Each of the two gathering arms on a felling head swings 85 degrees on a pin, and that pin is your job. We build 150 heads, so 300 pins, a year.

Measured along the pin from the outer face of the box: a 6 mm plate, then a 53 mm space for the arm, then a 5 mm shelf ending at 64 mm. Both plates have 20 mm H7 holes. The arm's hub is 52 mm long and runs on bronze bushes with a 20 mm bore.

The worst load is 30 kN across the hub, when a stem blocks an opening arm. Beyond the shelf at least 15 mm is free. The pin goes in from outside, and must come out again in the field when the bushes wear. It works in rain, sap and grit.

With 30 kN spread over the hub between supports 58.5 mm apart, the bending moment is 30 × (58.5/4 - 52/8) = 0.24 kN·m. In a 20 mm pin that is about 310 MPa. Plain structural steel would be close to yielding, and the bushes need a hard surface anyway. I use 42CrMo4 bar, bought tempered to 36 HRC, then turned, ground and zinc plated. That is hard enough for bronze, and a much harder skin could crack from the hydrogen that plating brings in.

The shank is 19.95 mm, a running fit in the H7 holes. A head of 28 x 4 mm stops the pin at the outer plate. A standard 20 mm circlip holds the other end, so it comes out with one pair of pliers. The groove starts at 64.3 mm, which leaves 0.3 mm of end play past the shelf. The shank ends at 69 mm, well inside the free room.

A small relief below the head lets the grinding wheel run out and the head seat flat. It is 2 mm long and 19.4 mm in diameter, and runs right up to the head. A round groove that starts 0.3 mm below the head would leave a collar that the wheel can't reach and that can hold the head off the plate. The relief's corners have a radius of 0.2 mm, so the one under the head ends at 19.8 mm diameter, inside the edge of the 20 mm hole.

CAD program (FreeCAD, mm):

```python
"""Arm pin."""

import FreeCAD as App
import Part
from FreeCAD import Vector
from math import cos, radians, sin

PIN_PLAY = 0.05  # puts a 20 mm pin in e8, for H7 holes
UNDERCUT = 0.3
UNDERCUT_L = 2
UNDERCUT_R = 0.2  # less than UNDERCUT, to clear the edge of the hole
CIRCLIP = {12: (11.5, 1), 20: (19, 1.2), 30: (28.6, 1.5)}  # DIN 471: groove, thickness
ACC_T = 6
SHELF_T = 5
ARM_ROOM = 53
ARM_PIN = 20


def polar(r, angle, about=(0, 0)):
    return about[0] + r * cos(radians(angle)), about[1] + r * sin(radians(angle))


def line(*points):
    """Straight edges through points (radius, z)."""
    return Part.makePolygon([Vector(r, 0, z) for r, z in points]).Edges


def arc(centre, r, start, end):
    """An arc about a centre (radius, z), between two angles."""
    angles = (start, (start + end) / 2, end)
    points = [polar(r, angle, centre) for angle in angles]
    return [Part.Arc(*[Vector(x, 0, z) for x, z in points]).toShape()]


def undercut(d, shank):
    """The relief between a pin's head, at z = 0, and its ground shank. It runs right up to the head."""
    r = d / 2 - UNDERCUT
    middle = r + UNDERCUT_R
    return (
        arc((middle, UNDERCUT_R), UNDERCUT_R, 270, 180)
        + line((r, UNDERCUT_R), (r, UNDERCUT_L - UNDERCUT_R))
        + arc((middle, UNDERCUT_L - UNDERCUT_R), UNDERCUT_R, 180, 90)
        + line((middle, UNDERCUT_L), (shank, UNDERCUT_L))
    )


PIN_END, END_PLAY = 4, 0.3
CHAMFER = 1

grip, head_d, head_h = ACC_T + ARM_ROOM + SHELF_T, 28, 4
r, head = (ARM_PIN - PIN_PLAY) / 2, head_d / 2
end = grip + PIN_END + 1

root, thickness = CIRCLIP[ARM_PIN]
groove_z = grip + END_PLAY
groove_top = groove_z + thickness + 0.1
relief_r = ARM_PIN / 2 - UNDERCUT + UNDERCUT_R

# half section (radius, z), to be revolved about z
profile = line(
    (0, -head_h),
    (head - CHAMFER, -head_h),
    (head, -head_h + CHAMFER),
    (head, 0),
    (relief_r, 0),
)
profile += undercut(ARM_PIN, r)
profile += line(
    (r, UNDERCUT_L),
    (r, groove_z),
    (root / 2, groove_z),
    (root / 2, groove_top),
    (r, groove_top),
    (r, end - CHAMFER),
    (r - CHAMFER, end),
    (0, end),
    (0, -head_h),
)

result = Part.Face(Part.Wire(profile)).revolve(Vector(0, 0, 0), Vector(0, 0, 1), 360)
Part.show(result)
```
